Two 3 mm plates stand 39 mm apart with a track running between them. A shaft has one bearing tied to each plate, so the plates must line up to within 0.1 mm at this point. Please design the piece that spaces and locates them here; a pin elsewhere stops rotation.

The inner plate has a reamed 7 mm hole and takes an M5 screw from the hull side. The outer plate has a reamed 10 mm hole on the same axis and takes an M8 screw from outside. The outer plate comes off for every track change. Belt pull can push it sideways with 270 N. A spinning flange passes 9.2 mm from the axis. Dust, no water. Quantity: 300 a year.

One turned aluminium piece both spaces and locates. All its diameters share one axis, which is what the 0.1 mm asks for. The shoulders are 39 apart. Each end has a pilot 0.06 smaller than its reamed hole, so the two plates can shift by 0.06 in all.

The pilots are 2.5 long in 3 mm plates, so the screws clamp the plate against the shoulder and not the pilot's end. The body is 13 across: a shoulder 1.5 wide round the larger pilot, and 2.7 of clearance to the flange.

The smaller pilot is the weak spot, because an M5 thread runs through it. About 18 mm² is left, and 270 N makes 15 MPa of shear. The threads run 12.5 and 17.5 deep from the ends, past the pilots and into the full body.

The model, in FreeCAD:

```python
"""Dowel spacer. With a pin elsewhere, it sets the outer plate to the inner one"""

import FreeCAD as App
import Part
from FreeCAD import Vector

TAP_DRILL = {3: 2.5, 4: 3.3, 5: 4.2, 8: 6.8}
GAP = 39  # between the inner and the outer plate
SPACER_ENDS = [(5, 10), (8, 15)]
DOWEL_D, DOWEL_SEATS, DOWEL_PILOT_L, DOWEL_PLAY = 13, (7, 10), 2.5, 0.06  # its pilots stand in reamed seats of both plates
DOWEL_L, DOWEL_ENDS = GAP + 2 * DOWEL_PILOT_L, [(size, depth + DOWEL_PILOT_L) for size, depth in SPACER_ENDS]
Z = Vector(0, 0, 1)


def turned(*profile):
    """Revolves corners (radius, z) about z."""
    points = [Vector(r, 0, z) for r, z in profile]
    face = Part.Face(Part.makePolygon(points + points[:1]))
    return face.revolve(Vector(0, 0, 0), Z, 360)


def tapped_ends(rod, length, ends):
    """Threads (size, depth) in the lower and the upper end of a rod; their drills meet in the middle."""
    for (size, depth), z, way in zip(ends, (0, length), (Z, -Z)):
        at = Vector(0, 0, z)
        rod = rod.cut(Part.makeCylinder(TAP_DRILL[size] / 2, length / 2 + 1, at, way))
        rod = rod.cut(Part.makeCylinder(size / 2, depth, at, way))
    return rod


def dowel_end(seat):
    """One end of the dowel spacer, as (radius, depth)."""
    r = (seat - DOWEL_PLAY) / 2
    return [(r - 0.3, 0), (r, 0.3), (r, DOWEL_PILOT_L), (DOWEL_D / 2, DOWEL_PILOT_L)]


inner, outer = map(dowel_end, DOWEL_SEATS)
spacer = turned((0, 0), *inner, *[(r, DOWEL_L - depth) for r, depth in outer[::-1]], (0, DOWEL_L))
spacer = tapped_ends(spacer, DOWEL_L, DOWEL_ENDS)

result = spacer.removeSplitter()
Part.show(result)
```
